This sleeve forms the front of a hand-held induction heater. It holds two live terminals (28 V, warm) and joins them to the handle.

Distances run back from the front face, and radii from the axis. The terminals lie opposite each other from 6.5 to 48.5 mm. Each has fins to radius 22.5 and an 8 mm wide rib, whose flat top at 22.8 can be machined to match your part. M2.5 countersunk screws enter each rib at 33 and 42 mm, and an M5 thumbscrew at 25.5 mm. The handle's round spigot starts at 52 mm and its collar at 72 mm; the spigot will be cut to suit your bore, with an M2.5 screw each side at 58 mm. A 31 mm insulating disc sits at 4 to 6.5 mm, and cooling air must leave round it.

The thumbscrews' knobs turn 36 mm from the axis, between 15 and 36 mm back. Loads: 50 N forward pull and 0.5 N m from each thumbscrew. If you mould it, two slides are the limit. Yearly need: 3,000.

Live metal, warmth and a pull on small screws call for flame-retardant nylon with 30% glass. The sleeve is injection moulded along its axis, and one slide a side forms the radial holes, which uses up the two allowed.

The bore opens from radius 23.3 to 24.0 towards the rear, a draft of 0.6°, and clears the fins by at least 0.8 mm. Two flat seats, 8 mm wide, take the terminals' ribs. Cheeks 8.2 mm apart at the front and 40 mm long guide the ribs in and stop the terminals from twisting when a thumbscrew is tightened. The same flats key the spigot.

Each side has a 5.5 mm hole for the thumbscrew and three 2.8 mm countersunk holes. The front opening is about 40 mm across and leaves a 4.3 mm ring round the disc for air. The wall thins from about 4.3 mm at the front to 2.1 mm at the rear. A 64 mm flange surrounds the front.

The part in CadQuery (millimetres):

```python
"""Nose."""

from math import radians, tan
import cadquery as cq

NOSE_L, NOSE_R, NOSE_DRAFT, MOUTH_R, FLANGE_R, FLANGE_L, NOSE_PLATE = 72, 27, 0.6, 20, 32, 10, 4
NOSE_BORE = 23.3
SEAT_Z = 22.8
GUIDE = (40, 2.4, 2.5)
THUMB_X, TERMINAL_SCREWS, NECK_SCREW_X, NOSE_SCREW_Z = 25.5, (33, 42), 58, 26.3
STEP_X = 18
PLAY = 0.2
TERMINAL_RIB = 8


def bore_at(x):
    """Radius of the nose's drafted bore."""
    return NOSE_BORE + (x - NOSE_PLATE) * tan(radians(NOSE_DRAFT))


def turned(points, rounds=()):
    """Revolves an outline (x, radius) about x; rounds: (corner, radius)."""
    outline = cq.Sketch().polygon([*points, points[0]])
    for corner, r in rounds:
        nearest = cq.selectors.NearestToPointSelector((*points[corner], 0))
        outline = outline.reset().vertices(nearest).fillet(r)
    return cq.Workplane("XY").placeSketch(outline.reset()).revolve(360, (0, 0, 0), (1, 0, 0))


def nose_pins():
    """The holes in one side of the nose."""
    pins = cq.Workplane("XY", origin=(THUMB_X, 0, SEAT_Z)).circle(2.75).extrude(FLANGE_R)
    screw = (
        cq.Workplane("XZ")
        .polyline([(0, SEAT_Z), (1.4, SEAT_Z), (1.4, NOSE_SCREW_Z - 1.45), (2.85, NOSE_SCREW_Z),
                   (2.85, NOSE_SCREW_Z + FLANGE_R), (0, NOSE_SCREW_Z + FLANGE_R)])
        .close()
        .revolve(360, (0, 0, 0), (0, 1, 0))
    )
    for x in (*TERMINAL_SCREWS, NECK_SCREW_X):
        pins = pins.union(screw.translate((x, 0, 0)))
    return pins


def nose_body():
    rim = FLANGE_R - 2.3
    nose = turned([(NOSE_PLATE, MOUTH_R - 0.2), (0, MOUTH_R), (0, FLANGE_R - 4), (1, FLANGE_R - 3.5), (1, FLANGE_R - 1.5), (NOSE_PLATE - 1, FLANGE_R), (FLANGE_L, FLANGE_R - 0.2),
                   (FLANGE_L, rim), (NOSE_PLATE, rim - 0.2), (NOSE_PLATE, NOSE_R + 0.6), (STEP_X, NOSE_R + 0.3), (STEP_X, NOSE_R), (NOSE_L, NOSE_R - 0.9),
                   (NOSE_L, bore_at(NOSE_L)), (NOSE_PLATE, NOSE_BORE)], [(1, 0.8), (4, 1.5), (6, 0.8), (12, 0.8)])
    seats = (
        cq.Workplane("YZ").workplane(offset=NOSE_PLATE)
        .pushPoints([(0, SEAT_Z + 1.5), (0, -SEAT_Z - 1.5)])
        .rect(TERMINAL_RIB, 3)
        .extrude(NOSE_L - NOSE_PLATE, taper=NOSE_DRAFT)
    )
    length, wide, high = GUIDE
    # cheeks that lead the ribs in
    cheeks = (
        cq.Workplane("YZ").workplane(offset=NOSE_PLATE)
        .rarray(TERMINAL_RIB + PLAY + wide, 2 * SEAT_Z, 2, 2)
        .rect(wide, 2 * high)
        .extrude(length, taper=1)
    )
    return nose.union(seats).union(cheeks)


pins = nose_pins()
result = nose_body().cut(pins).cut(pins.rotate((0, 0, 0), (1, 0, 0), 180))
```
